400,000 a year, two in each toy robot, one shape for both sides. The part carries a crank's up-and-down motion to an arm at 61 rpm.

Origin: crank axis, y back, z up; x outwards from the robot's mid-plane.

- **Eccentric:** 11.95 mm across, its centre 4 mm off the crank axis.
- **Guide pin:** 3.2 mm, fixed at (y, z) = (−9.6, 51.5).
- **Arm's drive pin:** 4.95 mm, on a 14.5 mm radius about the shoulder at (3, 64), on its front side. It must travel between 4.9 mm below the shoulder's height and 3.0 mm above it. The arm is laid in last, so its pin arrives from behind.
- **Room:** between the gear case at x 18.4 and the leg at x 22.3. On the left side a 2 mm motor shaft at (−8.0, 42.6) may stand 0.7 mm proud of the case. On both sides the two posts that carry the leg cross this room, 7.4 mm across at (6.5, 25.0) and (−13.0, 12.3). The front one has an upright rib, whose back edge is at y −12.9.

The drive's clutch slips at 0.12 N m, which is 30 N at the eccentric in mid-stroke. If the arm is forced near the end of its stroke, the force can reach about 120 N before a stop takes over. Greased plain bearings.

With 3.9 mm between gear case and leg, the link is a flat plate 3.35 mm thick. PA6 with 30% glass keeps so slim a part stiff, and moulding forms all its bearings at once.

A ring with a 12.24 mm bore rides on the eccentric. Its two sides have 14.6 mm² together, so even 120 N is only 8 MPa; stiffness and moulding set the ring's size, not strength.

The shank is straight, 6.4 mm wide, and spreads to 9.4 mm round a slot for the guide pin. The slot is 3.45 mm wide and allows 8.6 mm of travel against the 8 mm needed. It keeps the link upright while the eccentric moves its foot fore and aft. The shank passes the front post with 0.7 mm to spare, and the ring passes that post's rib with 0.6 mm.

At 64.1 mm from the ring's centre the link ends in a claw 5.24 mm wide. The claw lies level at mid-stroke and opens backwards with a flared mouth, so the arm's pin drops in without a fastener.

A groove 4.6 mm wide and 0.8 mm deep clears the motor shaft.

CAD program (CadQuery, mm):

```python
"""Arm link. Straight from its ring to its claw, which lies level and opens to the back.

Origin: the ring's centre, on the grooved face; y up along the shank, x across it toward the back, z to the robot's left.
CRANK and GUIDE are (y, z) from the ground below the shoulders, not from the crank axis.
"""

import math
import cadquery as cq

CRANK, THROW = (-3, 88), 4
MODULE = 0.5
PINION = 10
WHEELS = (30, 32, 34, 40)
TRAIN_LEAN = (90, 90, 110, 110)  # degrees from each wheel's axis to its pinion's
ECCENTRIC = 12
ROD_X, ROD, ROD_W, GUIDE, GUIDE_D = (18.7, 22.05), 64.1, 6.4, (-12.6, 139.5), 3.2
SHAFT_RELIEF = (4.6, 0.8)  # wide, deep: a groove in the link's face where it passes the end of the motor's shaft
CLAW = [(-8.5, -6.5, 3), (-8.5, 6.6, 3), (5.8, 6.6, 1), (5.8, -6.5, 1)]
LEVER_PIN = 5


def polar(radius, degrees, at=(0, 0)):
    return at[0] + radius * math.cos(math.radians(degrees)), at[1] + radius * math.sin(math.radians(degrees))


def train():
    """(y, z) of the motor, the three compound gears and the crank."""
    axes = [CRANK]
    for teeth, lean in zip(WHEELS[::-1], TRAIN_LEAN[::-1]):
        axes.append(polar(MODULE * (teeth + PINION) / 2, lean, axes[-1]))
    return axes[::-1]


def link_lean(pin):
    """Degrees that an arm link leans forward with its crank pin at (y, z)."""
    return math.degrees(math.atan2(pin[0] - GUIDE[0], GUIDE[1] - pin[1]))


reach, jaw = math.dist(CRANK, GUIDE), LEVER_PIN / 2 + 0.12
thick = ROD_X[1] - ROD_X[0]

shank = (
    cq.Workplane("XY")
    .polyline([
        (0, 0),
        (ROD_W / 2, 0),
        (ROD_W / 2, reach - 14),
        (ROD_W / 2 + 1.5, reach - 7),
        (ROD_W / 2 + 1.5, ROD - 4),
        (0, ROD - 4),
    ])
    .mirrorY()
    .extrude(thick)
)

claw = (
    cq.Workplane("XY")
    .polyline([(x, y) for x, y, _ in CLAW])
    .close()
    .extrude(thick)
    .edges("|Z and <X")
    .fillet(CLAW[0][2])
    .edges("|Z and >X")
    .fillet(CLAW[2][2])
    .rotate((0, 0, 0), (0, 0, 1), -link_lean(CRANK))
    .translate((0, ROD, 0))
)

mouth = (
    cq.Workplane("XY")
    .polyline([(-0.9 - jaw, -jaw), (3.6, -jaw), (7, -jaw - 2), (7, jaw + 2), (3.6, jaw), (-0.9 - jaw, jaw)])
    .close()
    .extrude(thick)
    .edges("|Z and <X")
    .fillet(2.5)
    .rotate((0, 0, 0), (0, 0, 1), -link_lean(CRANK))
    .translate((0, ROD, 0))
)

link = (
    cq.Workplane("XY")
    .circle(ECCENTRIC / 2 + 2.3)
    .extrude(thick)
    .union(shank)
    .union(claw)
    .cut(mouth)
    .pushPoints([(0, 0)])
    .circle(ECCENTRIC / 2 + 0.12)
    .cutBlind(thick)
    .pushPoints([(0, reach)])
    .slot2D(2 * THROW + 0.6 + GUIDE_D + 0.25, GUIDE_D + 0.25, 90)
    .cutBlind(thick)
    .pushPoints([(0, math.dist(CRANK, train()[0]))])
    .slot2D(2 * THROW + SHAFT_RELIEF[0], SHAFT_RELIEF[0], 90)
    .cutBlind(SHAFT_RELIEF[1])
)

result = link
```
